A strap tensioner needs the wheel that grips steel strap, 9 to 19 mm wide, and feeds it forward over a second layer. It is driven by a shaft with a hexagon 14.38 mm across flats, 11.2 mm long, its corners turned to 15.8 mm. Between its neighbours on either side there are 13.5 mm, and round the axis it has 16.8 mm of radius, up to the base's pivot boss. Each lever stroke turns it 80° and should feed at least 20 mm. The strap pulls on its rim with 2 kN in daily use while a toothed plug below, whose height can be set, presses back with 7 kN; a breaking strap raises these to 5.9 and 20.7 kN. Output is 3,000 tools a year, one wheel each.

Feeding 20 mm in 80° takes a radius of at least 14.3 mm. I choose 16 mm, which feeds 22.3 mm. More would only raise the torque. The width is 13 mm, so that 0.25 mm stays free on each side.

The rim has to bite into steel strap. It gets 62 chisel teeth, 1.6 mm apart, which a special hob of module 0.5 cuts with tips only 0.04 mm wide. Seven vee grooves round the rim, 1 mm deep, break the long edges into eight rows of short points, which sink in under less force.

Sharp points need hardness, so the wheel is O1 tool steel at 58 HRC, with its sides ground after hardening and a blackened finish. The tips may still chip if a strap breaks.

The hexagonal bore, 14.5 mm across flats, is broached right through. Its corners have 0.5 mm radii, and 6.6 mm of metal remains between them and the tooth roots.

The model, in FreeCAD:

```python
"""Feed wheel. Chisel teeth that bite into the strap, cut into short points by vee grooves."""

import FreeCAD as App
import Part
from FreeCAD import Vector
from math import acos, cos, pi, radians, sin, tan

HEX_AF = 14.5
HEX_R = 0.5
WHEEL_MODULE, WHEEL_TEETH, WHEEL_FLANK, WHEEL_TIP, WHEEL_ROWS, WHEEL_W, WHEEL_GROOVE = 0.5, 62, 25, 0.04, 8, 13, 1
WHEEL_R = WHEEL_MODULE * (WHEEL_TEETH + 2) / 2


def rotated(point, angle):
    x, y = point
    a = radians(angle)
    return x * cos(a) - y * sin(a), x * sin(a) + y * cos(a)


def wheel_bore():
    corner = (HEX_AF / cos(pi / 6) / 2, 0)
    points = [Vector(*rotated(corner, 60 * k), 0) for k in range(6)]
    prism = Part.Face(Part.makePolygon(points + points[:1])).extrude(Vector(0, 0, WHEEL_W))
    return prism.makeFillet(HEX_R, [e for e in prism.Edges if e.BoundBox.ZLength > WHEEL_W / 2])


root_r, row = WHEEL_R - 2.25 * WHEEL_MODULE, WHEEL_W / WHEEL_ROWS
high, low = (acos((WHEEL_R - WHEEL_MODULE) * cos(radians(WHEEL_FLANK)) / r) for r in (WHEEL_R, root_r))
tip = WHEEL_TIP / 2
root = root_r * (tip / WHEEL_R + tan(high) - high - tan(low) + low)  # half width of a hobbed tooth

tooth = [(root_r, -root), (WHEEL_R, -tip), (WHEEL_R, tip), (root_r, root)]
rim = [Vector(*rotated(p, 360 * k / WHEEL_TEETH), 0) for k in range(WHEEL_TEETH) for p in tooth]

vee_depth = WHEEL_GROOVE + 0.2  # runs just past the tooth tips
vee_half = vee_depth * tan(radians(30))
grooves = []
for k in range(1, WHEEL_ROWS):
    bottom = WHEEL_R - WHEEL_GROOVE
    vee = Part.makePolygon([
        Vector(bottom, 0, row * k),
        Vector(bottom + vee_depth, 0, row * k - vee_half),
        Vector(bottom + vee_depth, 0, row * k + vee_half),
        Vector(bottom, 0, row * k),
    ])
    groove = Part.Face(vee).revolve(Vector(0, 0, 0), Vector(0, 0, 1), 360)
    groove.rotate(Vector(0, 0, 0), Vector(0, 0, 1), 180 / WHEEL_TEETH)  # seam falls in a gap between teeth
    grooves.append(groove)

wheel = Part.Face(Part.makePolygon(rim + rim[:1])).extrude(Vector(0, 0, WHEEL_W))
wheel = wheel.cut(wheel_bore()).cut(grooves)

result = wheel
Part.show(result)
```
